- A cover beside the mast of a driverless stacker. It hides cables and holds the charging socket.
- Datum: x from the nose, y outward from the centre plane, z from the floor, in mm.
- Inside it stands a flat cheek, face at y 470.2, rear edge at x 880. In front is a bulkhead, rear face at x 619.
- Three lugs welded to the cheek and tapped M6 take the cover's screws. One faces up at z 1,092.2, with its hole at x 665, y 485; two face the rear at x 847.2, with theirs at y 485, z 640 and 1,000.
- Socket: body 43 × 119, centred at x 752, z 868. It reaches 36 behind its seat, and has two M5 screws 142 apart.
- Two 14 mm charging cables come through the bulkhead at y 488, z 1,055.
- A stop button's 5 mm lead comes down from above at x 765, y 482.
- Below, a sloping cover ends at y 513, z 529; no gap may show behind it. It runs from x 650 to 879; at x 880 a cross plate is welded to the cheek. Its upper screw goes into a tab welded to this cover, so the sloping cover comes off first.
- Fitters must be able to take it off to reach the wiring.
- Indoors; 60 a year.

Socket depth sets the box. With the outer face at y 510 there are 39.8 mm to the cheek, so the socket's 36 mm fit with 3.8 to spare.

The cover is one sheet of 4.76 mm S235, laser-cut and folded twice at a 5 mm radius. One flange closes the rear at x 852 and one the top at z 1,097, just above the charging cables. The front edge simply meets the bulkhead, and the lower edge runs down to z 500, behind the sloping cover. That hides the gap only as far as x 852: from there to the cross plate a hole of 28 × 43 mm would show. A level plate of the same sheet, welded to the back of the rear flange with its top at z 520, closes it. It reaches back to x 878 and lies between y 472 and 516, so it keeps 2 mm from cheek and cross plate and ends 3 mm under the sloping cover. Its front edge follows the bend, where a straight one would leave a chink of 4 mm, and 8 mm is cut off its corner to clear the weld between cheek and cross plate.

The socket's window is 44 × 120, which leaves half a millimetre all round. The top flange has a 12 mm hole for the stop button's bushed lead.

Because the cover must come off, it has three 6.6 mm holes for M6 screws, one in the top flange and two in the rear one. A corner of the top flange is cut away to clear the weld between cheek and bulkhead.

Fitters take hold of the cover by its cut edges, which would be sharp from the laser. Round the outline, the window and the closing plate they are broken by 0.5 mm at 45 degrees before painting. The model shows this on the flats only; across the two bends the edges are ground alike.

The part in build123d (millimetres):

```python
"""Near column. Here x is the brief's x, y is its z, and z is its y less 505.24: the outer wall's inner face is z = 0, and the flanges point to -z."""

import math
from typing import NamedTuple
from build123d import *

T5 = 4.76
T19 = 19.05
T25 = 25.4
CLEAR = {4: 4.5, 5: 5.5, 6: 6.6, 8: 9, 10: 11, 12: 13.5, 16: 17.5, 20: 22}
SMALL_BUSH = 12
WELD_ROOM = 12  # bolted parts keep so far from the chassis' seams, whose fillets have legs of 8
EDGE_BREAK, HAND_HOLE = 0.5, 100  # cut edges that a hand meets are ground off at 45 degrees before painting
BULKHEAD_X = 600
BULKHEAD_REAR = BULKHEAD_X + T19
COLUMN_OUT, COLUMN_REAR, COLUMN_LOW, COLUMN_TOP, COLUMN_DUCT, COLUMN_BEND = 510, 852, 500, 1097, 482, 5
SOCKET_AT, SOCKET_SIZE = (752, 868), (44, 120)
COLUMN_SCREW_Y, COLUMN_SCREW_X, COLUMN_SCREWS_Z = 485, 665, (640, 1000)  # each column is a cover, screwed at its top and rear
STOP_AT = (765, 503, 1272)
MAST_HALF = 440
MAST_SHIM = T5
CHEEK_OUT = MAST_HALF + MAST_SHIM + T25
CHEEK_REAR = 880
CLOSING_X, CLOSING_OUT, CLOSING_TOP, CLOSING_GAP = 840, 516, 520, 2  # the closing plate's front end, outer edge and top, and its gap to cheek and cross plate
CUT = Mode.SUBTRACT
BOTH = (-1, 1)


def tan(a):
    return math.tan(math.radians(a))


def shape_of(points):
    """A face from corners; a third number rounds that corner."""
    face = Face(Wire.make_polygon([(p[0], p[1], 0) for p in points]))
    for p in points:
        if len(p) > 2 and p[2]:
            face = face.fillet_2d(p[2], [face.vertices().sort_by_distance((p[0], p[1], 0))[0]])
    return face


def outline(*points, mode=Mode.ADD):
    add(shape_of(points), mode=mode)


def holes(d, *points):
    with Locations(*points):
        Circle(d / 2, mode=CUT)


class Bend(NamedTuple):
    """A bend along the middle of its allowance. What lies right of the line from start to end folds up (or down, if the angle is negative)."""
    start: tuple
    end: tuple
    angle: float
    radius: float
    rolled: bool = False

    def k(self, t):
        return 0.38 if self.radius <= t else 0.43 if self.radius <= 3 * t else 0.5


class Blank(NamedTuple):
    """A flat pattern, a point on the face that stays flat, and the bends from there outward."""
    face: Face
    thickness: float
    base: tuple
    bends: list


def allowance(angle, radius, t):
    return math.radians(abs(angle)) * (radius + Bend(0, 0, angle, radius).k(t) * t)


def bend_zone(zone, t, bend):
    """The strip zone, which starts at x = 0, curled about an axis along y."""
    side, neutral, half = math.copysign(1, bend.angle), bend.radius + bend.k(t) * t, math.radians(abs(bend.angle)) / 2
    axis, box = Axis((0, 0, t + bend.radius if side > 0 else -bend.radius), (0, -side, 0)), zone.bounding_box()
    whole = abs(zone.area - box.size.X * box.size.Y) < 1e-3 and box.size.X > 2 * half * neutral - 1e-3
    y0, y1 = (box.min.Y, box.max.Y) if whole else (box.min.Y - 1, box.max.Y + 1)
    ring = Solid.revolve(Face(Wire.make_polygon([(0, y0, 0), (0, y1, 0), (0, y1, t), (0, y0, t)])), abs(bend.angle), axis)
    if whole:
        return ring

    def rays(wire):
        def spot(p, reach):
            turn = p.X / neutral
            return axis.position + Vector(math.sin(turn), 0, -side * math.cos(turn)) * (reach / math.cos(turn - half)) + (0, p.Y, 0)
        straight = lambda e: e.geom_type == GeomType.LINE and min(abs((e % 0).X), abs((e % 0).Y)) < 1e-9
        edges = [part for e in wire.edges() for part in ([e.trim(0, 0.5), e.trim(0.5, 1)] if e.is_closed else [e])]
        return Solid.make_loft([Wire([Edge.make_line(spot(e @ 0, r), spot(e @ 1, r)) if straight(e) else Edge.make_spline([spot(e @ (k / 8), r) for k in range(9)], parameters=list(range(9)))
                                      for e in edges]) for r in (bend.radius * math.cos(half) - 1, bend.radius + t + 1)], ruled=True)
    curled = (ring & rays(zone.outer_wire())).solid()
    return curled.cut(*map(rays, zone.inner_wires())) if zone.inner_wires() else curled


def folded(blank, broken=False):
    """The solids of a folded piece: its bends and its flats, these with their cut edges broken if asked."""
    t, flats, solids = blank.thickness, [(blank.face, Location())], []
    for bend in blank.bends:
        a, b, width = Vector(bend.start), Vector(bend.end), allowance(bend.angle, bend.radius, t)
        across = Vector((b - a).Y, -(b - a).X).normalized()
        frame = Plane(a - across * width / 2, x_dir=across, z_dir=(0, 0, 1)).location
        strip = frame * Face(Wire.make_polygon([(0, -0.1), (width, -0.1), (width, (b - a).length + 0.1), (0, (b - a).length + 0.1)]))
        centre = (0, 0, t + bend.radius if bend.angle > 0 else -bend.radius)
        swing = frame * Pos(centre) * Rot(0, -bend.angle, 0) * Pos(centre).inverse() * Pos(-width, 0, 0) * frame.inverse()
        before, flats = flats, []
        for face, place in before:
            zones = face.intersect(strip)
            zones = [z for z in zones.faces() if z.area > 0.01] if zones else []
            solids += [place * frame * bend_zone(frame.inverse() * z, t, bend) for z in zones]
            for rest in face.cut(strip).faces() if zones else [face]:
                flats.append((rest, place * swing if zones and (rest.center() - a).dot(across) > 0 else place))
    on_rim = lambda edge: any(wire.distance_to(tuple(edge @ 0.5)[:2]) < 0.01 for wire in blank.face.wires())
    for face, place in flats:
        flat = Solid.extrude(face, (0, 0, t))
        solids.append(place * (flat.chamfer(EDGE_BREAK, None, cut_edges(flat, t).filter_by(on_rim)) if broken else flat))
    return solids


def broad_faces(piece, t):
    """The flat faces of the sheet itself, without those that were cut through it."""
    return [face for face in piece.faces().filter_by(GeomType.PLANE) if 2 * face.area / sum(edge.length for edge in face.edges()) > t]


def cut_edges(piece, t):
    """The edges round the outline and the windows of a flat piece of sheet; holes too small for a hand are left out."""
    faces = [(face, face.edges()) for face in piece.faces()]
    square = lambda edge: abs(Vector.dot(*(face.normal_at(edge @ 0.5) for face, rim in faces if edge in rim))) < 0.1
    small = lambda edge: edge.is_closed and 2 * edge.radius < HAND_HOLE
    return ShapeList(edge for face in broad_faces(piece, t) for edge in face.edges() if not small(edge) and square(edge))


def setback(angle, radius, t):
    """From the outer corner of a bend to where the flat begins."""
    return (radius + t) * tan(abs(angle) / 2)


def bend_at(u, angle, radius, t, way, span=(-3000, 3000), rolled=False):
    """A bend that starts at u on the flat and folds what lies further along way: "+x", "-x", "+y" or "-y"."""
    mid = u + (1 if way[0] == "+" else -1) * allowance(angle, radius, t) / 2
    a, b = span if way in ("+x", "-y") else span[::-1]
    return Bend(*(((mid, a), (mid, b)) if way[1] == "x" else ((a, mid), (b, mid))), angle, radius, rolled)


def column_blank(hand):
    """The cover beside the mast: its outer face in the brief's x and z, with a rear and a top flange. hand is -1 for this cover, and 1 for its mirror image on the truck's other side, which has no charging socket. The socket is wired before the cover goes on."""
    back, width = setback(90, COLUMN_BEND, T5), allowance(90, COLUMN_BEND, T5)
    flange = lambda y: width + COLUMN_OUT - back - y
    x1, z1, edge = COLUMN_REAR - back, COLUMN_TOP - back, flange(CHEEK_OUT)
    with BuildSketch() as flat:
        outline((BULKHEAD_REAR, COLUMN_LOW), (x1 + edge, COLUMN_LOW), (x1 + edge, z1 - 1), (x1 - 1, z1 - 1), (x1 - 1, z1 + edge), (BULKHEAD_REAR + WELD_ROOM, z1 + edge), (BULKHEAD_REAR, z1 + edge - WELD_ROOM))
        holes(SMALL_BUSH, (STOP_AT[0], z1 + flange(COLUMN_DUCT)))  # for the stop button's lead
        holes(CLEAR[6], (COLUMN_SCREW_X, z1 + flange(COLUMN_SCREW_Y)), *[(x1 + flange(COLUMN_SCREW_Y), z) for z in COLUMN_SCREWS_Z])
        if hand < 0:
            with Locations(SOCKET_AT):
                RectangleRounded(*SOCKET_SIZE, 4, mode=CUT)
            holes(5, *SOCKET_SCREWS)
    return Blank(flat.face(), T5, (660, 600), [bend_at(x1, hand * 90, COLUMN_BEND, T5, "+x", (COLUMN_LOW, z1 - 1)), bend_at(z1, hand * 90, COLUMN_BEND, T5, "+y", (BULKHEAD_REAR, x1 - 1))])


SOCKET_SCREWS = [(SOCKET_AT[0], SOCKET_AT[1] + s * (SOCKET_SIZE[1] / 2 + 11)) for s in BOTH]

def closing_plate():
    """Welded level behind the rear flange and round its bend, it shuts the hole between this cover, the sloping one and the cross plate. It is drawn 1 into the sheet, and up to 4.3 at the bend, so that the two fuse; the real plate is cut to the sheet's outer face."""
    y0, x1, cut = CHEEK_OUT + CLOSING_GAP, CHEEK_REAR - CLOSING_GAP, WELD_ROOM - 2 * CLOSING_GAP
    flat = Solid.extrude(shape_of([(COLUMN_REAR - 1, y0), (x1 - cut, y0), (x1, y0 + cut), (x1, CLOSING_OUT), (CLOSING_X, CLOSING_OUT), (CLOSING_X, COLUMN_OUT - 1),
                                   (COLUMN_REAR - 1, COLUMN_OUT - setback(90, COLUMN_BEND, T5))]), (0, 0, T5))
    return Pos(0, CLOSING_TOP, T5 - COLUMN_OUT) * Rot(90, 0, 0) * flat.chamfer(EDGE_BREAK, None, cut_edges(flat, T5))


with BuildPart() as column:
    add(folded(column_blank(-1), broken=True))
    add(closing_plate())

result = column.part
```
